When a toy drone's battery slides home, its two-way jack has to meet the flight board's supply. Design one pole. Datum: the axis of its solder hole, at the board's underside; x runs toward the battery, z up.

- Board: 0.8 mm thick, hole 1.7 mm.
- Jack: takes a flat blade 0.5 mm thick, between z -8.4 and -7.9, in a slot 2.6 mm wide. Mouth at x 8.45, end of slot at x 13.85.
- Two plastic walls of the body cross the path, with a gap from x 4.75 to 7.05. Each has a slot 2.4 mm wide, open at the top, with its floor at z -8.45.
- The part comes down into these slots with the board.
- Current: 3.4 A steady, 7 A in bursts.
- Pushing and pulling the battery must not load the solder joint.
- Life: hundreds of battery changes.
- 200,000 a year.

The jack wants a flat 0.5 mm blade and the board wants a leg, so I stamp an L from 0.5 mm brass strip and plate it with 3 microns of silver over nickel, for soldering and contact. Brass conducts well enough: about 22 mm of a 2.2 x 0.5 mm section is 1.2 milliohm, or 0.06 W at 7 A.

Tin would be cheaper, but it falls short on life. Tinned contacts are usually rated for some tens of matings, not hundreds; once the tin is worn through, the brass tarnishes and the contact heats up. Silver over nickel stands hundreds, and solders well too. The pair lasts only as long as the poorer of its two faces, so I ask the jack's designer for silvered springs, rated for hundreds of matings.

To keep the battery's push off the solder, the blade widens to 3.8 mm over a length of 2.1 mm. These ears drop into the gap between the two walls with 0.1 mm at each end, and are too wide for the slots, so the body takes the force both ways.

The blade reaches 5 mm into the jack, and its tip narrows to find the mouth. The bend has an inner radius of one thickness. The leg narrows to 1.4 mm where it enters the hole, and the shoulder this leaves sets the blade's height while it is soldered.

CAD program (FreeCAD, mm):

```python
"""Contact. A blade for the pack's jack. Its leg is soldered into the flight board up to a shoulder, and its ears take the pack's push and pull.
Brass, plated after stamping with 3 microns of silver over nickel.

The brief's datum lies at (-18.25, 0, 8.4) here; x and z point the same way as in the brief."""

import math
import FreeCAD as App
import Part
from FreeCAD import Vector

BOARD_T = 0.8
BOARD_Z = 21.5
CONTACT_Z = 13.1
CONTACT_T = 0.5
CONTACT_EARS = (-13.4, -11.3)
CONTACT_LEG_X = -18.5
CONTACT_TIP = -4.8
BLADE_W = 2.2
CONTACT_W = 3.8
LEG_W = 1.4
LEG_PROUD = 0.8


def both(half):
    """A whole outline from its half at +y."""
    return [*half, *((x, -y) for x, y in reversed(half))]


def contact_outline(leg_end):
    """Half of the contact's flat, from its leg to the blade's tip."""
    x0, x1 = CONTACT_EARS
    return [(leg_end, BLADE_W / 2), (x0, BLADE_W / 2), (x0, CONTACT_W / 2), (x1, CONTACT_W / 2), (x1, BLADE_W / 2), (CONTACT_TIP - 1, BLADE_W / 2), (CONTACT_TIP, BLADE_W / 2 - 0.5)]


bend_end, shoulder = CONTACT_LEG_X + 2 * CONTACT_T, BOARD_Z - CONTACT_Z

points = [Vector(x, y, 0) for x, y in both(contact_outline(bend_end))]
flat = Part.Face(Part.makePolygon(points + points[:1])).extrude(Vector(0, 0, CONTACT_T))
corners = [e for e in flat.Edges if abs(e.CenterOfMass.z - CONTACT_T / 2) < 1e-4 and e.CenterOfMass.x > bend_end + 0.1]
flat = flat.makeFillet(0.25, corners)


def bend_point(radius, angle):
    """A point on the bend, on the blade's side at -y."""
    a = math.radians(angle)
    return Vector(bend_end + radius * math.cos(a), -BLADE_W / 2, 2 * CONTACT_T + radius * math.sin(a))


outer = [bend_point(2 * CONTACT_T, a) for a in (270, 225, 180)]
inner = [bend_point(CONTACT_T, a) for a in (180, 225, 270)]
leg_outer = Vector(CONTACT_LEG_X, -BLADE_W / 2, shoulder)
leg_inner = Vector(CONTACT_LEG_X + CONTACT_T, -BLADE_W / 2, shoulder)
profile = Part.Wire([
    Part.Arc(*outer).toShape(),
    Part.LineSegment(outer[-1], leg_outer).toShape(),
    Part.LineSegment(leg_outer, leg_inner).toShape(),
    Part.LineSegment(leg_inner, inner[0]).toShape(),
    Part.Arc(*inner).toShape(),
    Part.LineSegment(inner[-1], outer[0]).toShape(),
])
leg = Part.Face(profile).extrude(Vector(0, BLADE_W, 0))

pin = Part.makeBox(CONTACT_T, LEG_W, BOARD_T + LEG_PROUD, Vector(CONTACT_LEG_X, -LEG_W / 2, shoulder))

result = flat.multiFuse([leg, pin]).removeSplitter()
Part.show(result)
```
